This part is the root of a robot's hand. It swings on a bronze cross, 11 mm wide, and two push rods move it. The datum is the wrist's centre, with z toward the forearm. The fork's own pivot is a 4 mm dowel, 20 mm long, which lies along x at z = −6. The rods' balls, 8.2 mm wide with 4 mm bores, sit at x = 15, y = ±16, z = −1, on one common pin. The forearm's prongs end at z = −4.5. The hand's collar has a 38.1 mm bore from z = −14 to −21, and M3 screws come through it along x at y = ±5, z = −17.5. A 3 mm cable passes at y = 11. Each rod gives up to 1,000 N, the forearm twists the hand about z with up to 34 N m, and the hand carries 15 kg. The right wrist mirrors the left. 100 a year in all.

Everything stands on a disc, 38 mm across and 7 mm thick, which fills the collar and takes its screws in threads cut from both sides.

One cheek of the fork is a plain prong, 4.4 mm thick. The other has the rods' lug right behind it, so I make the two one block. It is 23.8 mm wide, which just fills the space between the balls. The twist is the worst load: 34 N m over 15.6 mm puts 2,180 N sideways on the prong, 8 mm above the disc, and bends its 9 × 4.4 mm root to about 290 MPa. That calls for 7075.

The dowel's hole is reamed 0.02 mm tight through the prong and ends blind in the block, so the pin goes in from one side. Two 6 mm cable holes, at y = ±12, let the same fork serve the other wrist when it is turned half round. It is milled from a block.

The model, in build123d:

```python
"""Wrist fork."""

import math
from dataclasses import dataclass
from build123d import *

WRIST_Z = -618
PITCH = {2: 0.4, 2.5: 0.45, 3: 0.5, 4: 0.7, 5: 0.8, 6: 1, 8: 1.25, 10: 1.5, 12: 1.75, 14: 2}
CENTRE = [(0, 0)]
ADD = Mode.ADD
CUT = Mode.SUBTRACT


def across(axis, at):
    """The sketch plane square to an axis. It is drawn in (y, z), (x, z) or (x, y)."""
    return {"x": Plane.YZ.offset(at), "y": Plane.XZ.offset(-at), "z": Plane.XY.offset(at)}[axis]


def spot(axis, at, point):
    k = "xyz".index(axis)
    return Vector(*point[:k], at, *point[k:2])


def along(axis, length=1):
    return Vector(*(length * (axis == a) for a in "xyz"))


def both(half):
    """An outline or pattern that is symmetric about its second axis, from its right half."""
    return [*half, *((-p[0], *p[1:]) for p in reversed(half) if p[0])]


def closed(bends):
    """A face from (start, middle, end) of each bend, joined by straight lines."""
    with BuildSketch() as sketch:
        with BuildLine():
            for (start, middle, end), following in zip(bends, bends[1:] + bends[:1]):
                if (start - end).length > 1e-6:
                    ThreePointArc(start, middle, end)
                if (end - following[0]).length > 1e-6:
                    Line(end, following[0])
        make_face()
    return sketch.sketch


def rounded(corners):
    """A polygon of corners (u, v), or (u, v, radius) where they are rounded."""
    bends = []
    for before, corner, after in zip(corners[-1:] + corners[:-1], corners, corners[1:] + corners[:1]):
        point, radius = Vector(*corner[:2]), corner[2] if len(corner) > 2 else 0
        back, on = (Vector(*before[:2]) - point).normalized(), (Vector(*after[:2]) - point).normalized()
        half = math.radians(back.get_angle(on)) / 2
        reach = radius / math.tan(half)
        bends.append((point + back * reach, point + (back + on).normalized() * (radius / math.sin(half) - radius) if radius else point, point + on * reach))
    return closed(bends)


def wrapped(circles):
    """The outline that runs anticlockwise round circles (u, v, radius). It passes inside those of negative radius."""
    ways = [math.atan2(b[1] - a[1], b[0] - a[0]) - math.acos((a[2] - b[2]) / math.dist(a[:2], b[:2])) for a, b in zip(circles, circles[1:] + circles[:1])]
    bends = []
    for (u, v, radius), first, last in zip(circles, ways[-1:] + ways[:-1], ways):
        turn = (last - first) % math.tau if radius > 0 else -((first - last) % math.tau)
        bends.append(tuple(Vector(u + radius * math.cos(first + turn * k), v + radius * math.sin(first + turn * k)) for k in (0, 0.5, 1)))
    return closed(bends)


def pad(axis, start, end, outline, mode=ADD):
    """Extrudes an outline (corners or a sketch) along an axis."""
    sketch = rounded(outline) if isinstance(outline, list) else outline
    return extrude(sketch.moved(Location(across(axis, start))), amount=abs(end - start), dir=along(axis, math.copysign(1, end - start)), mode=mode)


def turned(profile, axis="z", at=0, points=CENTRE, way=1, mode=ADD):
    """Revolves a half section of (radius, height) about the axis through each point."""
    solid = Solid.revolve(rounded(profile).face().moved(Location(Plane.XZ)), 360, Axis.Z)
    add([solid.moved(Location(Plane(spot(axis, at, p), z_dir=along(axis, way)))) for p in points], mode=mode)


def boss(axis, start, end, points, d, mode=ADD):
    turned([(0, 0), (d / 2, 0), (d / 2, abs(end - start)), (0, abs(end - start))], axis, start, points, math.copysign(1, end - start), mode)


def hole(axis, mouth, floor, points, d):
    boss(axis, mouth, floor, points, d, CUT)


def tapped(axis, mouth, floor, points, d):
    """A blind thread, with the tap drill's run-out and point beyond it."""
    depth, core = abs(floor - mouth), (d - PITCH[d]) / 2
    end = depth + 2 * PITCH[d]
    turned([(0, 0), (d / 2, 0), (d / 2, depth), (core, depth), (core, end), (0, end + core * math.tan(math.radians(20)))], axis, mouth, points, math.copysign(1, floor - mouth), CUT)


def blind_reamed(axis, mouth, floor, points, d):
    """A reamed hole, with the end of its pilot hole beyond it."""
    depth, core = abs(floor - mouth), round(d - 0.2, 1) / 2
    turned([(0, 0), (d / 2, 0), (d / 2, depth), (core, depth), (core, depth + 0.6), (0, depth + 0.6 + core * math.tan(math.radians(20)))], axis, mouth, points, math.copysign(1, floor - mouth), CUT)


SHOULDER_SEAT = {4: 4, 8: 8, 10: 10.02}
TIGHT = 0.02


@dataclass(frozen=True)
class RodEnd:
    bore: float
    ball: float
    width: float
    collar: float
    eye: tuple  # diameter, width
    neck: float  # from the ball's centre to the face that the jam nut bears on
    stud: tuple  # thread, and its length beyond that face


ROD_END = {"L": RodEnd(15, 23, 16, 19, (33, 12), 25, (12, 16)), "M": RodEnd(8, 18, 16.2, 11, (24, 7), 16, (6, 10)), "S": RodEnd(4, 8.4, 8.2, 5.4, (11, 2.6), 8.5, (3, 6))}
WRIST_PIN = (15, 16, WRIST_Z - 1)
WRIST_OFFSET = 6
WRIST_PRONG = (5.6, 10)
WRIST_DOWEL = 4
HAND_BASE = (38, -14, -21)  # diameter, top and bottom below the wrist
HAND_SCREWS = both([(5, sum(HAND_BASE[1:]) / 2)])
HAND_SCREW_X = 20.5

diameter, top, bottom = HAND_BASE
(inner, outer), land = WRIST_PRONG, diameter / 2 - 1.6
x, z, lug = WRIST_PIN[0], WRIST_PIN[2] - WRIST_Z, WRIST_PIN[1] - ROD_END["S"].width / 2
with BuildPart() as fork:
    boss("z", bottom, top, CENTRE, diameter)
    pad("x", -inner, -outer, wrapped([(4.5, top, 0), (0, -WRIST_OFFSET, 4.5), (-4.5, top, 0)]))
    pad("y", -lug, lug, wrapped([(inner, top, 0), (15, top, 0), (18.2, top + 3.3, -3.2), (x, z, 3.7), (inner + 2, -4, 2)]))
    blind_reamed("x", -outer, inner + 5, [(0, -WRIST_OFFSET)], WRIST_DOWEL - TIGHT)
    hole("y", -lug, lug, [(x, z)], SHOULDER_SEAT[ROD_END["S"].bore])
    hole("z", top, bottom, [(0, 12), (0, -12)], 6)
    for way in (1, -1):
        hole("x", way * diameter / 2, way * land, HAND_SCREWS, 4.5)
        tapped("x", way * land, way * (HAND_SCREW_X - 11), HAND_SCREWS, 3)

result = fork.part
```
